All positions are from the wheel's axle.

- One of two plates that hold a front wheel of a material lift on the end of its leg.
- The leg is a 60 mm square tube. Its end is 57 mm behind the axle, its top 51 mm above and its underside 9 mm below. One plate lies on each side of it.
- The wheel is 100 mm in diameter and 40 mm wide, and its hub is 59.5 mm long over the spacers. An M12 bolt is its axle.
- The two plates together carry 1.74 kN upward from the wheel.
- The floor is 50 mm below the axle and must stay clear.
- Used indoors on dusty floors; 4,000 needed a year.

Each plate takes 870 N at the axle and carries it back to the leg. I laser cut it from 5 mm S355, weld it to the leg's side and powder coat it afterwards.

It laps the leg by 53 mm. Its lower edge is 13 mm below the axle, so it stands 4 mm below the leg and leaves a ledge for a weld there. At the leg's end it is 64 mm high, and the stress is 870 × 57 / (5 × 64² / 6) = 15 MPa. The top edge can therefore slope down to a 13 mm nose round the axle, which keeps the plate within the wheel's outline at the front and 37 mm off the floor.

The axle hole is 13 mm, clearance for the M12 bolt. It is wider than the plate is thick, so the laser cuts it with the outline and no drilling follows.

The model, in OpenSCAD:

```openscad
// Wheel cheek. About the axle.

$fn = 96;

PLATE = 5;
CLEAR = [[6, 6.6], [8, 9], [10, 11], [12, 13]];  // clearance holes, by metric thread
LEG = 60;
LEG_Z = 71;
WHEEL_D = 100;
WHEEL_X = 140;
CHEEK_BACK = 30;
CHEEK_KNEE = 90;
CHEEK_NOSE = 13;

top = LEG_Z + LEG / 2 - WHEEL_D / 2;
back = CHEEK_BACK - WHEEL_X;
knee = CHEEK_KNEE - WHEEL_X;

module cheek() {
    rotate([90, 0, 0])
        linear_extrude(PLATE, center = true)
            difference() {
                // The nose runs from the flat underside round to the tangent from the knee
                hull() {
                    polygon([[knee, top], [back, top], [back, -CHEEK_NOSE], [0, -CHEEK_NOSE]]);
                    circle(CHEEK_NOSE);
                }
                circle(d = lookup(12, CLEAR));
            }
}

cheek();
```
